In a running robot's geared joint drive, the motor shaft's ball bearings are pressed into a bulkhead. Something has to stop them from creeping out toward the gears.

Heights count from the bulkhead's front face, toward the gears.

- The bearings are 11 mm outside, and the front one lies flush with the bulkhead's face. Their inner rings, up to 6.9 mm across, turn at up to 45 rev/s and must not be touched.
- A shaft collar 6.6 mm across passes through the middle.
- The bulkhead is the floor of a 44 mm bore. A fixed ring gear with a 40 mm opening is pressed into this bore afterwards.
- Planet gears turn from 0.6 mm upward.
- Load: 50 g of rotor and shaft at 2.5 g, about 1.2 N along the axis.
- Greased surroundings.
- 1,300 a year.

With 0.6 mm between bulkhead and planets there is no room for a screwed cap or a snap ring's groove. A flat ring under the ring gear needs neither.

I make it 0.3 mm thick, which leaves 0.3 mm to the planets. The load is only about 1 N, but it acts at the inner edge of a thin plate, so I use hard 301 spring steel, which stays flat and springs back after a knock.

The outside is 43.7 mm, to drop into the 44 mm bore with 0.15 mm all round. The ring gear then grips a band 1.85 mm wide. The 9.4 mm hole laps the bearing by 0.8 mm at its outer edge and stays 1.25 mm clear of the turning inner ring.

It is laser-cut from shim stock, so thickness and flatness come with the sheet, and then tumbled to take off burrs that would hold it off its seat.

CAD program (FreeCAD, mm):

```python
"""Leg thrust plate."""

import FreeCAD as App
import Part
from FreeCAD import Vector

LEG_BEARING = (35, 46)  # bore and outside of the crossed-roller bearing
THRUST_T, THRUST_BORE = 0.3, 9.4  # a plate under the ring gear shuts the rotor bearings in

inside = THRUST_BORE
outside = LEG_BEARING[1] - 2.3
width = THRUST_T

ring = Part.makeCylinder(outside / 2, width)
bore = Part.makeCylinder(inside / 2, width + 2, Vector(0, 0, -1))

result = ring.cut(bore)
Part.show(result)
```
